Each end of a motor's stator stack needs an insulating piece that carries the coil heads, 800 a year. From the motor's axis, the stack has nine teeth 9 mm wide, 40 degrees apart, yoke faces at 33 mm, and a 2 mm hole at 36.2 mm radius behind each tooth. Slot liners of 0.25 mm film stand 3 mm out of the iron and need backing. Coils of 0.5 mm wire are wound tightly over the piece and build up about 4 mm near the bore and 6 mm at the yoke. Their ends must be led out over the yoke. The stack's bore of 50 mm has to stay free for the rotor, and the housing round the piece is 77.5 mm inside. At 320 V the wire needs 3.2 mm of creepage to the iron, at up to 155 °C.

Heat and thin walls point to glass-filled PPS, moulded in a plain two-plate tool that parts under the ring. Cheeks, skirt and pegs have 1 degree of draft.

The ring, 76 mm across and 1.3 mm thick, stands 3.1 mm above the iron. Below it a skirt 1.1 mm thick runs along teeth and yoke and backs the liners' cuffs. Over each tooth lies a saddle 9.6 mm wide, which laps the liners' edges, so the way from wire to iron leads round the cuff. Its R1 edges spare the enamel.

Two cheeks hold each coil: the inner one rises 4 mm, and the outer one 6.5 mm with two notches 2 mm wide for the wire's ends. The inner cheek starts at 25.6 mm radius, clear of the bore. Nine pegs reach 2.5 mm into the stack and keep the cap from turning while it is wound.

The part in FreeCAD (millimetres):

```python
"""End cap. Insulates one end of the stack. A skirt backs the liners' cuffs; on it lie a ring and, for each tooth, a round-edged saddle between two coil cheeks."""

import math
import FreeCAD as App
import Part
from FreeCAD import Vector

TEETH = 9
TOOTH_W = 9
YOKE_AT = 33
PEG_AT = 36.2
PEG_D = 1.85
PEG_L = 2.5
LINER_T = 0.25
CUFF, CUFF_PLAY = 3, 0.1  # the liners stand so far out of the stack, and the caps lap their edges: 3.2 of creepage from wire to iron (IEC 60664-1, 320 V)
CAP_D, CAP_T, CAP_WALL, CAP_SETBACK, CAP_DRAFT, CAP_FILLET = 76, 1.3, 1.3, 0.2, 1, 0.35
CAP_INNER_AT, CAP_INNER_H, SADDLE_W, SADDLE_R, SKIRT_T, SKIRT_PLAY = 25.6, 4, 9.6, 1, 1.1, 0.05
CAP_OUTER_AT, CAP_STAND = YOKE_AT + CAP_SETBACK, CUFF + CUFF_PLAY
CAP_TOP = CAP_STAND + CAP_T
CAP_OUTER_W, CAP_OUTER_H, CAP_NOTCH_W, CAP_NOTCH_DEPTH, CAP_NOTCH_PITCH = 19, 6.5, 2, 2.5, 7
TOOTH_STEP = 360 / TEETH
SLOPE = math.tan(math.radians(CAP_DRAFT))


def drafted_box(x, y, z, length, width, height):
    """Box that starts at x, is centred on y and narrows away from z; with a negative height it hangs."""
    h = abs(height)
    d = h * SLOPE
    box = Part.makeWedge(0, 0, -width / 2, -width / 2 + d, d, length, h, width / 2, width / 2 - d, length - d)
    box.rotate(Vector(0, 0, 0), Vector(1, 0, 0), 90 if height > 0 else -90)
    box.translate(Vector(x, y, z))
    return box


def polygon(flat_at, z):
    """Outline with one flat square to each tooth."""
    r = flat_at / math.cos(math.pi / TEETH)
    angles = [math.radians((i + 0.5) * TOOTH_STEP) for i in range(TEETH)]
    points = [Vector(r * math.cos(a), r * math.sin(a), z) for a in angles]
    return Part.makePolygon(points + points[:1])


saddle = Part.makeBox(CAP_OUTER_AT - CAP_INNER_AT, SADDLE_W, CAP_T, Vector(CAP_INNER_AT + CAP_WALL / 2, -SADDLE_W / 2, CAP_STAND))
saddle = saddle.makeFillet(SADDLE_R, [
    e for e in saddle.Edges
    if e.CenterOfMass.z > CAP_TOP - 0.01 and abs(e.CenterOfMass.y) > SADDLE_W / 2 - 0.01
])
parts = []
for at, width, foot, height in ((CAP_INNER_AT, SADDLE_W, CAP_STAND, CAP_INNER_H), (CAP_OUTER_AT, CAP_OUTER_W, CAP_TOP, CAP_OUTER_H)):
    parts.append(drafted_box(at, 0, foot, CAP_WALL, width, CAP_TOP + height - foot))
# fillets where the outer cheek stands on the ring
for at, way in ((CAP_OUTER_AT, -1), (CAP_OUTER_AT + CAP_WALL, 1)):
    y = -(CAP_OUTER_W - 1) / 2
    toe = Vector(at + way * CAP_FILLET, y, CAP_TOP)
    top = Vector(at, y, CAP_TOP + CAP_FILLET)
    back_top = Vector(at - way * CAP_FILLET, y, CAP_TOP + CAP_FILLET)
    back = Vector(at - way * CAP_FILLET, y, CAP_TOP)
    bulge = CAP_FILLET * (1 - math.sqrt(0.5))
    middle = Vector(at + way * bulge, y, CAP_TOP + bulge)
    profile = Part.Wire([
        Part.Arc(toe, middle, top).toShape(),
        Part.LineSegment(top, back_top).toShape(),
        Part.LineSegment(back_top, back).toShape(),
        Part.LineSegment(back, toe).toShape(),
    ])
    parts.append(Part.Face(profile).extrude(Vector(0, CAP_OUTER_W - 1, 0)))
tooth = saddle.multiFuse(parts)
# notches for the wire ends
for side in (-1, 1):
    tooth = tooth.cut(Part.makeBox(
        3 * CAP_WALL, CAP_NOTCH_W, 2 * CAP_NOTCH_DEPTH,
        Vector(CAP_OUTER_AT - 1.5 * CAP_WALL, side * CAP_NOTCH_PITCH / 2 - CAP_NOTCH_W / 2, CAP_TOP + CAP_OUTER_H - CAP_NOTCH_DEPTH),
    ))
# the skirt along both flanks
tooth = tooth.multiFuse([
    drafted_box(
        CAP_INNER_AT + CAP_SETBACK, side * ((TOOTH_W - SKIRT_T) / 2 - SKIRT_PLAY), CAP_STAND,
        YOKE_AT + SKIRT_T / 2 - CAP_INNER_AT, SKIRT_T, -CAP_STAND,
    )
    for side in (-1, 1)
]).removeSplitter()

cap = Part.makeCylinder(CAP_D / 2, CAP_T, Vector(0, 0, CAP_STAND))
cap = cap.cut(Part.Face(polygon(YOKE_AT - LINER_T, CAP_STAND)).extrude(Vector(0, 0, CAP_T)))
# the skirt along the yoke
outside, inside = [
    Part.makeLoft([polygon(at - way * CAP_STAND * SLOPE, 0), polygon(at, CAP_STAND)], True, True)
    for at, way in ((YOKE_AT + SKIRT_PLAY + SKIRT_T, 1), (YOKE_AT + SKIRT_PLAY, -1))
]
cap = cap.fuse(outside.cut(inside))

peg_h = CAP_STAND + PEG_L
peg = Part.makeCone(PEG_D / 2 - peg_h * SLOPE, PEG_D / 2, peg_h, Vector(PEG_AT, 0, -PEG_L))
cap = cap.multiFuse([
    shape.rotated(Vector(0, 0, 0), Vector(0, 0, 1), i * TOOTH_STEP)
    for i in range(TEETH)
    for shape in (tooth, peg)
])

result = cap.removeSplitter()
Part.show(result)
```
